Four of these carry a 27.7 kg spraying drone on its skids, and they must spring back from a level drop of 100 mm. Each leans outward by 23°. Distances run up the leg from the skid's axis. A clamp of 20 mm bore holds the foot, with an M3 bolt at 20 mm running sideways, in the plane of the lean. A tank collar of 20 mm bore grips it from about 232 to 276 mm and has an M3 key screw at 256 mm, facing fore or aft. The top enters a 20 mm socket from 379 mm to a stop at 416.6 mm, with an M4 bolt at 387.6 mm running fore and aft. The skid tube is 20 mm across. Mud and spray are normal; 4,000 a year.

A drop of 100 mm brings 27.7 x 9.81 x 0.1 / 4 = 6.8 J to each leg, and about 0.9 J more as it gives. The leg has to store this as bending. The bores set the diameter at 20 mm. With a 1.5 mm wall in 7075-T6 the tube reaches about 189 N m at yield and stores M²L/6EI = 8.3 J over 379 mm below its socket. The same tube in 6061 would store about 2.5 J and stay bent. The tank collar may use up this margin; a test must show.

It is sawn to 405.6 mm, from just clear of the skid to the socket's stop. The leg bends sideways, so the 4.5 mm bolt hole and the 3.1 mm key hole, both facing fore and aft, lie where the bending stress is near zero. The 3.4 mm foot hole does lie in the stressed side, but so low that little bending reaches it. One jig drills all three, and the tube is anodised.

The part in FreeCAD (millimetres):

```python
"""Leg."""

import math
import FreeCAD as App
import Part
from FreeCAD import Vector


def cos(degrees):
    return math.cos(math.radians(degrees))


CLEAR = {3: 3.4, 4: 4.5}
ARM_Z = 434
PLATE_T, CLAMP_H = 2, 22
LOWER_Z = ARM_Z - CLAMP_H - PLATE_T
KEY_HOLE = 3.1
LEG_D = 20
LEG_WALL = 1.5
LEG_SPLAY = 23
SLEEVE_D = 31
SKID_Z = SLEEVE_D / 2
LEG_SPAN = (LOWER_Z - SKID_Z) / cos(LEG_SPLAY)
LEG_FROM, LEG_TO = 11, LEG_SPAN - 12  # along the leg from the skid's axis
LEG_BOLT = 41
FOOT_BOLT = (0, 20)  # through tee and leg
HANGER_KEY = 24  # a screw keys the hanger to a hole in the leg
TANK_WAIST = 220
TAB_T = 18


def rod(d, start, end):
    """A cylinder from point to point."""
    start, end = Vector(*start), Vector(*end)
    return Part.makeCylinder(d / 2, (end - start).Length, start, end - start)


HANGER_AT = (TANK_WAIST + TAB_T / 2 - SKID_Z) / cos(LEG_SPLAY)  # along the leg

bolt = LEG_SPAN - LEG_BOLT
leg = rod(LEG_D, (0, 0, LEG_FROM), (0, 0, LEG_TO))
leg = leg.cut(rod(LEG_D - 2 * LEG_WALL, (0, 0, LEG_FROM), (0, 0, LEG_TO)))
leg = leg.cut(rod(CLEAR[4], (-LEG_D, 0, bolt), (LEG_D, 0, bolt)))
leg = leg.cut(rod(KEY_HOLE, (0, 0, HANGER_AT + HANGER_KEY), (LEG_D, 0, HANGER_AT + HANGER_KEY)))
leg = leg.cut(rod(CLEAR[3], (0, -LEG_D, FOOT_BOLT[1]), (0, LEG_D, FOOT_BOLT[1])))

result = leg
Part.show(result)
```
